This axle carries the wheel of a children's unicycle and is driven directly by both cranks, forward and backward. 20,000 a year.

Measure from the wheel's mid-plane; both ends are alike.
- Plastic wheel hub: grips the axle out to 28 mm each side and must receive 63 Nm.
- Ball bearings: 17 x 40 x 12 mm, centred at 41.5 mm, pressed on. Only the inner ring, 24.4 mm outside, may be touched.
- Cranks: square taper socket, 2 degrees a face, inner face at 57 mm, where the square is 13.7 mm across. The nut's seat is at 74.5 mm.
- Crank nut: M10 x 1.25, 8 mm high. It must be able to pull the crank further on as the socket wears.

The worst load is 600 N on one pedal, up to 175 mm out and 105 mm from the axis. It comes back at every turn, in wet surroundings.

Bending repeats at every turn, so strength at the square decides the steel. At the crank's face the lever is up to 118 mm, which gives 71 Nm. Counting only the 13.7 mm circle inside the square, bending is 280 MPa and torsion 125 MPa, together 354 MPa. I choose 42CrMo4 bar, bought quenched and tempered, so nothing distorts in hardening later.

It is turned between 60 degree centres, and the bearing seats are ground to 17.01 mm for a light press. The middle is 22 mm: shoulders at 35.5 mm stop the bearings, yet stay within the inner ring. The corner between seat and shoulder has a 0.5 mm radius, which fits under the bearing's own 0.6 mm corner. Left sharp, it would be a notch where the axle bends at every turn.

Outside the seat the axle drops to 16.8 mm, so a bearing slides over freely until it reaches its place. The four flats are milled with 3 mm radius run-outs, which avoid a sharp notch. They end at 71.5 mm, 3 mm short of the nut's seat; that is the reserve for drawing up the crank. A relief behind each M10 thread gives the tool room. Zinc protects all but the masked fits.

A smooth middle would miss the 63 Nm: the plastic hub would slip round it. So it has a straight knurl of 1 mm pitch, out to 25 mm each side of the mid-plane: 69 grooves, 0.4 mm deep. Their sides offer 69 x 0.4 x 50 = 1,380 mm². At 10.8 mm from the axis 63 Nm is 5,800 N, so the plastic is pressed with only about 4 MPa. The grooves' closed ends keep the hub from sliding along the axle. The hub's last 3 mm at each end grip smooth bar, on which the mould can close.

CAD program (FreeCAD, mm):

```python
"""Axle. One piece of bar that is sold quenched and tempered, at 30 HRC; nothing is welded to it."""

from math import radians, tan
import FreeCAD as App
import Part
from FreeCAD import Vector

BEARING_Y = 41.5
BEARING_W = 12
AXLE_D = 22
KNURL_Y, KNURL_GROOVES, KNURL_DEEP = 25, 69, 0.4  # straight, 1 mm pitch; the wheel is moulded onto it
SEAT_D = 17.01
SEAT_CORNER_R = 0.5  # fits under the bearing's 0.6 corner
NECK_D = 16.8
SHOULDER_Y, SEAT_END_Y = BEARING_Y - BEARING_W / 2, BEARING_Y + BEARING_W / 2
SQUARE, TAPER, TAPER_ROOT_Y, TAPER_TIP_Y, RUNOUT_R = 12.7, 2, 54, 71.5, 3  # JIS square taper
STUD_D = 10
AXLE_END_Y = 83.5
RELIEF_D = 8.3
RELIEF_W = 2.15
CENTRE_DEEP = 2.5  # 60 degree centre holes


def turned(outline):
    """A body of revolution about z from (radius, z) corners."""
    points = [Vector(r, 0, z) for r, z in outline]
    face = Part.Face(Part.makePolygon(points + points[:1]))
    return face.revolve(Vector(0, 0, 0), Vector(0, 0, 1), 360)


def both_sides(half):
    """A section that is symmetric about z = 0, from its upper half."""
    return half + [(r, -z) for r, z in reversed(half)]


def square_half(y):
    """Half the width of the square taper at y."""
    return SQUARE / 2 + (TAPER_TIP_Y - y) * tan(radians(TAPER))


stud, tip = STUD_D / 2, TAPER_TIP_Y
axle = turned(both_sides([(AXLE_D / 2, SHOULDER_Y), (SEAT_D / 2, SHOULDER_Y), (SEAT_D / 2, SEAT_END_Y + 0.5),
                          (NECK_D / 2, SEAT_END_Y + 1), (NECK_D / 2, tip - 0.5), (NECK_D / 2 - 0.5, tip), (RELIEF_D / 2, tip),
                          (RELIEF_D / 2, tip + RELIEF_W), (stud, tip + RELIEF_W), (stud, AXLE_END_Y - 1), (stud - 1, AXLE_END_Y),
                          (CENTRE_DEEP * tan(radians(30)), AXLE_END_Y), (0, AXLE_END_Y - CENTRE_DEEP)]))

# Only the two inside corners between seats and shoulders lie wholly in this box
reach = SEAT_D / 2 + 1
corners = App.BoundBox(-reach, -reach, -SHOULDER_Y - 1, reach, reach, SHOULDER_Y + 1)
axle = axle.makeFillet(SEAT_CORNER_R, [e for e in axle.Edges if corners.isInside(e.BoundBox)])

side = -AXLE_D / 2
sides = Part.makePolygon([Vector(0, side, 0), Vector(0, side, 18), Vector(2 * RUNOUT_R, side, 18), Vector(2 * RUNOUT_R, side, 0)])
runout = Part.Arc(Vector(2 * RUNOUT_R, side, 0), Vector(RUNOUT_R, side, -RUNOUT_R), Vector(0, side, 0)).toShape()
flat = Part.Face(Part.Wire(sides.Edges + [runout])).extrude(Vector(0, AXLE_D, 0))
flat = flat.rotated(Vector(0, 0, 0), Vector(0, 1, 0), -TAPER)
flat = flat.translated(Vector(square_half(TAPER_ROOT_Y), 0, TAPER_ROOT_Y))
for angle in (0, 90, 180, 270):
    cutter = flat.rotated(Vector(0, 0, 0), Vector(0, 0, 1), angle)
    axle = axle.cut(cutter).cut(cutter.rotated(Vector(0, 0, 0), Vector(1, 0, 0), 180))

# a square on its corner cuts a 90 degree groove
square = Part.makePolygon([Vector(AXLE_D / 2 + x, y, -KNURL_Y) for x, y in (
    (KNURL_DEEP, 0), (0, KNURL_DEEP), (-KNURL_DEEP, 0), (0, -KNURL_DEEP), (KNURL_DEEP, 0))])
groove = Part.Face(square).extrude(Vector(0, 0, 2 * KNURL_Y))
knurl = [groove.rotated(Vector(0, 0, 0), Vector(0, 0, 1), 360 * i / KNURL_GROOVES) for i in range(KNURL_GROOVES)]

result = axle.cut(knurl)
Part.show(result)
```
